Along the front of an overhead steel beam, a bundle of cables and hoses has to lie safely between the beam's left end and the start of a moving cable chain's bed, 1,645 mm further right. The bundle is about 70 mm wide, includes a 25 mm pellet hose, and weighs up to 5 kg per metre. The beam's front face is 101.6 mm high with a 6.35 mm wall that can be tapped M6. The bundle climbs to the left end from about 330 mm below and bends into its path there. Cables are laid in from above and the fixings must be reachable from the front. The chain's upper run passes about 155 mm over the floor of the bundle's path. Indoors, 30 a year.

An open channel lets the bundle be laid in, not threaded through. It is one sheet of 1.9 mm DC01, laser-cut and folded twice, then powder-coated.

The channel is 100 mm wide outside, so 96 mm inside for a 70 mm bundle. The back wall is 75 mm high and the front lip only 55. That difference serves the screws: their holes sit 62 mm up the back wall, so a 10.5 mm button head clears the lip and a key goes straight in from the front. Both walls stay far below the chain's upper run.

Four M6 screws, 520 mm apart, hold it. The full bundle weighs about 8 kg, so each screw carries some 20 N plus its share of the sheet. The 330 mm climb can hang another 1.7 kg on the left end, which adds some 18 N to the screw there; an M6 bears far more. The two upright walls keep the floor stiff between them.

The climbing bundle leans on the floor's left end, where a bare cut edge can chafe a live cable through. So that edge is deburred before coating, and afterwards gets a push-on rubber edge strip for 2 mm sheet, 90 mm long, before any cable is laid in. The strip fits the 92 mm of flat floor between the two bends, and the bundle's weight presses it home.

CAD program (build123d, mm):

```python
"""Cable trough. Its origin lies at mid-length, on the back wall's rear face, level with the floor's underside.

X_TROUGH_ENDS counts from the beam's middle: this channel's two ends, then the far end of the chain's bed."""

from build123d import *

HIGH = (Align.CENTER, Align.CENTER, Align.MAX)
RIGHT = (1, 0, 0)
BACK = (0, 1, 0)


def row(count, pitch, middle=0):
    return [middle + (k - (count - 1) / 2) * pitch for k in range(count)]


T1 = 1.21
T2 = 1.9
T3 = 3.04
T5 = 4.76
BEND_R = {T1: 1.5, T2: 2, T3: 3.5, T5: 6}  # inside radius of a bend
CLEAR = {3: 3.4, 4: 4.5, 5: 5.5, 6: 6.6, 8: 9, 10: 11, 12: 13.5, 20: 22}
CHAIN_SCREW = 20
TROUGH_W, TROUGH_IN, TROUGH_OUT, TROUGH_SCREW_Z = 100, 75, 55, 62
X_TROUGH_ENDS = (-1930, -285, 1625)
TROUGH_SCREWS = 4


def trough_holes(start, end):
    return row(TROUGH_SCREWS, round((end - start - 100) / (TROUGH_SCREWS - 1), -1), (start + end) / 2)


def facing(x, y, z, out, along=None):
    """A place on a face, with its z axis pointing out of that face."""
    return Plane((x, y, z), x_dir=along or (BACK if abs(out[0]) > 0.5 else RIGHT), z_dir=out).location


def drill(places, d, depth):
    with Locations(*places):
        Cylinder(d / 2, depth, align=HIGH, mode=Mode.SUBTRACT)


def sheet_section(plane, t, radius, *points):
    """A bent or spun sheet, edge on: the metal lies to the left of the line."""
    with BuildSketch(plane) as section:
        with BuildLine():
            FilletPolyline(*points, radius=radius)
            offset(amount=t, side=Side.LEFT)
        make_face()
    return section.sketch


def folded(plane, t, *points):
    """The points are the outside corners, and every bend turns left."""
    return sheet_section(plane, t, BEND_R[t] + t, *points)


def trough(start, end, chain_at=None):
    middle = (start + end) / 2
    with BuildPart() as piece:
        extrude(folded(Plane.YZ, T2, (-TROUGH_W, TROUGH_OUT), (-TROUGH_W, 0), (0, 0), (0, TROUGH_IN)), (end - start) / 2, both=True)
        drill([facing(x - middle, 0, TROUGH_SCREW_Z, BACK) for x in trough_holes(start, end)], CLEAR[6], T2)
        if chain_at is not None:
            drill([(chain_at - middle, y, T2) for y in row(2, 2 * CHAIN_SCREW, -TROUGH_W / 2)], CLEAR[6], T2)
    return piece.part


# After coating, a push-on rubber edge strip, 90 long, goes on the floor's left end, where the bundle leans
result = trough(*X_TROUGH_ENDS[:2])
```
